Please design the housing at the far end of a ball screw slider. It supports the screw and stops the table in a runaway. Distances run outward from the frame's end face, heights from the base, widths from the centreline.

Four M6 screws at ±71 mm, 7.5 and 34.5 mm high, clamp an end plate, 38 mm out, through the housing to the frame. The 16 mm screw lies 34.5 mm high. Its 26 x 8 mm end bearing sits 26 to 34 mm out, takes no thrust and shifts 0.35 mm inward as the frame warms. At assembly the screw sets the housing's position.

Two bumpers stand 20 mm out, at ±38 mm, 43 high; their 8 mm stems grip a 5 mm wall. Together they push outward with 8.3 kN, which must leave no set, and at worst 10 kN, when slight bending is accepted. The table then enters 5 mm, 125 mm wide up to 36 mm high and 108 up to 52, its 93 mm neck passing through the top, and its 48 mm nut reaches 20 mm.

A seal band passes overhead, 57.5 mm high near the plate and 58 at the frame. The housing earths the plate. Dusty air; 3,000 yearly.

At 3,000 a year, a die casting in A380 replaces heavy milling. The hollows open toward the two end faces, with a 5 mm bulkhead between them that carries the bumpers. It is painted first and then faced on both sides, so bare metal carries the earth.

The bulkhead takes the crash. Ribs tie it and the bearing boss to the sides, floor and roof. The hollow on the plate's side keeps its roof for stiffness; the one on the frame's side is open above, for the table's neck. I estimate 140 MPa at 8.3 kN, against a yield of 160, still to be tested. At 10 kN it may bend, as the brief accepts.

The bearing seat is 26 mm across, in a boss with a 3.5 mm wall. Its floor lies 25 mm out, which leaves the bearing 1 mm to slide, against the 0.35 mm needed.

There are no dowels. The 6.6 mm holes give each M6 screw 0.3 mm of play all round, so the housing can centre on the screw before it is tightened. Cells cored round the screws keep the ears' walls thin.

The model, in build123d:

```python
"""End housing. It has no dowels: its screws' play lets it centre on the ball screw.

y runs from the joint with the end plate, y = 0, to the frame's end face, y = 38; z is the height from the base.
BODY_Y, MOTOR_HOUSING_Y, SHOULDER_Y, TAIL_Y, TABLE_Y_MIN and BUMPER_Y start 12 mm further out, at the plate's outer face.
"""

from build123d import *

END_PLATE_T = 12
END_HOUSING_L = 38
BODY_L = 878
BODY_Y = END_PLATE_T + END_HOUSING_L
MOTOR_HOUSING_Y = BODY_Y + BODY_L
BUMPER_STROKE = 7  # so far a bumper can give before anything else meets
TABLE_L = 154
CAP_L = 33  # a cap on each end of the table
TABLE_Y_MIN = END_PLATE_T + BUMPER_STROKE + CAP_L + TABLE_L // 2
AXIS_Z = 34.5  # screw and motor
CLEAR = {2: 2.4, 3: 3.4, 4: 4.5, 5: 5.5, 6: 6.6}
LEDGE_Z = 44.5
DECK_X = 64
DECK_Z = 58
LIP_X = 48
WALL_X = 56.5  # inside of the upper wall
BAY_X = 63.5
BOLT_X = 71  # housing screws
BOLT_ZS = (7.5, 34.5)
BOLTS = [(s * BOLT_X, z) for s in (1, -1) for z in BOLT_ZS]
SCREW_L = 910
SHOULDER_Y = MOTOR_HOUSING_Y + 6  # where the fixed journal begins
TAIL_Y = SHOULDER_Y - SCREW_L
SCREW_ROOM_D = 19  # where the screw passes through a piece
FLOATING_D = 26  # 6000, shielded and greased for life
BUMPER_L = 22
BUMPER_X = 38
BUMPER_Z = 43
STEM_D = 8
BUMPER_Y = TABLE_Y_MIN - TABLE_L / 2 - BUMPER_L  # the face that they stand on
BUMPERS = [(s * BUMPER_X, BUMPER_Z) for s in (1, -1)]
CAST_X = 79.7
CAST_Z = 0.3  # they stand clear of the base, so that only the body seats
DRAFT = 0.8
CORE_DRAFT = 2.2
CAST_R, SMALL_R = 0.8, 0.5  # inside corners
RIB_T = 2.5  # at its edge
LEAD_IN = 0.5  # chamfer of a machined seat
HOUSING_DECK_Z = 57.6
HOUSING_LIP_Z = 54.2
HOUSING_SECTION = [(CAST_X, CAST_Z, 1.5), (CAST_X, LEDGE_Z, 2), (DECK_X + 0.3, LEDGE_Z, 0.6), (DECK_X + 0.3, 56.2, 1.5), (DECK_X - 2.2, HOUSING_DECK_Z, 3)]
BAY_SECTION = [(BAY_X + 0.5, 3.5, 2), (BAY_X + 0.5, 40.5, 3), (WALL_X + 1.5, 43.5, 3)]  # up to the lips
LEAD_SLOT_ZS, LEAD_SLOT_W, LEAD_SLOT_X = (47.2, 52.3), 3.2, 60.5  # no lead runs at this end: here the slots only thin the deck's sides
LEAD_SLOT_L = 32
EAR_CELLS = [(3.2, 12.4), (15, 27), (29.2, 41.6)]  # an ear is cored round each screw and between them, from z to z
EAR_CELL_XS = (66, 77.2)
END_WEB_T = 5  # the end housing's bulkhead
END_WEB = [BUMPER_Y - END_PLATE_T - t for t in (END_WEB_T, 0)]
END_WEB_HOLES = [(CLEAR[6], x, z) for x, z in BOLTS] + [(STEM_D, x, z) for x, z in BUMPERS]
END_BOSS_Y, END_BOSS_D, END_RIB_Y = 2, FLOATING_D + 7, 3  # its bearing boss, and the free edge of the ribs
FLOATING_SEAT = TAIL_Y - END_PLATE_T + 1  # leaves the bearing 1 mm to slide
ROOM_R = 2.5
FORE = Rot(90, 0, 0)
AFT = Rot(-90, 0, 0)
ABOVE = (Align.CENTER, Align.CENTER, Align.MIN)
BELOW = (Align.CENTER, Align.CENTER, Align.MAX)


def across(y):
    """The plane of a section at y; it looks toward the end plate."""
    return Plane.XZ.offset(-y)


def on_axis(y, way):
    return Pos(0, y, AXIS_Z) * way


def outline(corners):
    """A face through the corners, rounded where a corner has a radius."""
    points = [c[:2] for c in corners]
    clockwise = sum((b[0] - a[0]) * (b[1] + a[1]) for a, b in zip(points, points[1:] + points[:1])) > 0
    with BuildSketch() as face:
        Polygon(*(points[::-1] if clockwise else points), align=None)
        for u, v, radius in (c for c in corners if len(c) == 3):
            fillet(face.vertices().sort_by_distance((u, v, 0))[0], radius)
    return face.sketch


def symmetric(half):
    return outline(half + [(-c[0], *c[1:]) for c in reversed(half)])


def pad(x, z, w, h, radius):
    return outline([(x + s * w / 2, z + t * h / 2, radius) for s, t in ((1, -1), (1, 1), (-1, 1), (-1, -1))])


def disc(d, x=0, z=AXIS_Z):
    """A round section, on the screw's axis unless it is placed."""
    with BuildSketch() as section:
        with Locations(Pos(x, z) * Rot(0, 0, 90)):
            Circle(d / 2)
    return section.sketch


def drafted(section, y0, y1, angle):
    """A prism that has the section at y0 and narrows toward y1."""
    with BuildPart() as prism:
        extrude(section, amount=abs(y1 - y0), dir=(0, 0, 1))
        draft(prism.faces().filter_by(Plane.XY, reverse=True), Plane.XY, angle)
    solid = across(y0) * prism.part
    return solid if y1 < y0 else solid.mirror(across(y0))


def cored(section, y0, y1, angle, radius=CAST_R):
    """A room in a casting, from its mouth at y0 to its floor at y1, where the corners are rounded."""
    with BuildPart() as room:
        add(drafted(section, y0, y1, angle))
        fillet(room.edges().filter_by_position(Axis.Y, y1 - 0.01, y1 + 0.01), radius)
    return room.part


def rib(start, end, y0, y1):
    """Stands on a wall at y1, from one point (x, z) to another; its free edge is at y0."""
    with BuildSketch() as blade:
        SlotCenterPoint((Vector(start) + Vector(end)) / 2, end, RIB_T)
    return drafted(blade.sketch, y0, y1, -CORE_DRAFT)


def seat(d, depth):
    """A machined bore from z = 0 down, with its lead-in."""
    with BuildPart() as bore:
        Cylinder(d / 2, depth, align=BELOW)
        Cone(d / 2, d / 2 + LEAD_IN, LEAD_IN, align=BELOW)
    return bore.part


def cone(d0, d1, y0, y1, x=0, z=AXIS_Z):
    """A tapered boss or core along y: d0 across at y0, d1 at y1."""
    with BuildPart() as taper:
        with Locations(Pos(x, y0, z) * (AFT if y1 > y0 else FORE)):
            Cone(d0 / 2, d1 / 2, abs(y1 - y0), align=ABOVE)
    return taper.part


def bar(d, y0, y1, x=0, z=AXIS_Z):
    """A peg or bore along y."""
    with BuildPart() as cylinder:
        with Locations(Pos(x, y0, z) * AFT):
            Cylinder(d / 2, y1 - y0, align=ABOVE)
    return cylinder.part


def lead_slots():
    """Sections of the two slots along each side of a housing's deck."""
    return [pad(s * (LEAD_SLOT_X + 3), z, 6, LEAD_SLOT_W, 1.2) for s in (1, -1) for z in LEAD_SLOT_ZS]


def bay_section(roofed=False):
    """A housing's room; where the table runs into it, it is open under the band."""
    opening = [] if roofed else [(LIP_X, HOUSING_LIP_Z, CAST_R), (LIP_X, DECK_Z + 4, 2)]
    return symmetric(BAY_SECTION + [(BAY_SECTION[-1][0], HOUSING_LIP_Z, 2)] + opening)


def ribbed_bay(boss, rib_y, web, roofed=False):
    """A bay from y = 0 to the bulkhead, round a bearing boss that ribs tie to its sides, floor and roof."""
    side, floor, _ = BAY_SECTION[0]
    with BuildPart() as room:
        add(drafted(bay_section(roofed), 0, web, CORE_DRAFT))
        add(boss, mode=Mode.SUBTRACT)
        add([rib((-side, AXIS_Z), (side, AXIS_Z), rib_y, web), rib((0, floor), (0, HOUSING_LIP_Z if roofed else AXIS_Z), rib_y, web)], mode=Mode.SUBTRACT)
        fillet(room.edges().group_by(Axis.Y)[-1] + room.edges(Select.NEW), CAST_R)
    return room.part


def ear_cells(s, cells):
    """Sections of the three cells in the near (1) or far (-1) ear, from the base up."""
    x0, x1 = EAR_CELL_XS
    return [pad(s * (x0 + x1) / 2, (z0 + z1) / 2, x1 - x0, z1 - z0, ROOM_R) for z0, z1 in cells]


def end_housing_rooms():
    """The bay and each ear's cells, from the end plate's side and from the body's. The front bay's roof stiffens the bulkhead against the bumpers."""
    web0, web1 = END_WEB
    cells = ear_cells(1, EAR_CELLS) + ear_cells(-1, EAR_CELLS)
    bay = ribbed_bay(drafted(disc(END_BOSS_D), END_BOSS_Y, web0, -CORE_DRAFT), END_RIB_Y, web0, roofed=True)
    return [bay] + [cored(cell, 0, web0, CORE_DRAFT) for cell in cells], [cored(section, END_HOUSING_L, web1, CORE_DRAFT) for section in [bay_section()] + cells]


def end_housing_casting():
    (web0, web1), (front, rear) = END_WEB, end_housing_rooms()
    with BuildPart() as housing:
        add(drafted(symmetric(HOUSING_SECTION), END_HOUSING_L, 0, DRAFT))
        add(front + rear + [cored(section, 0, LEAD_SLOT_L, DRAFT, SMALL_R) for section in lead_slots()], mode=Mode.SUBTRACT)
        add(cored(disc(FLOATING_D - 0.6), END_BOSS_Y, FLOATING_SEAT - 0.5, 3), mode=Mode.SUBTRACT)
        add(cone(SCREW_ROOM_D, SCREW_ROOM_D + 0.8, FLOATING_SEAT - 0.5, web1), mode=Mode.SUBTRACT)
        add([cone(d - 1.7, d - 1, web0, web1, x, z) for d, x, z in END_WEB_HOLES], mode=Mode.SUBTRACT)
    return housing.part


with BuildPart() as housing:
    add(end_housing_casting())
    add(on_axis(END_BOSS_Y, FORE) * seat(FLOATING_D, FLOATING_SEAT - END_BOSS_Y), mode=Mode.SUBTRACT)  # housing seat 6000
    add([bar(d, END_WEB[0] - CAST_R, END_WEB[1] + CAST_R, x, z) for d, x, z in END_WEB_HOLES], mode=Mode.SUBTRACT)

result = housing.part
```
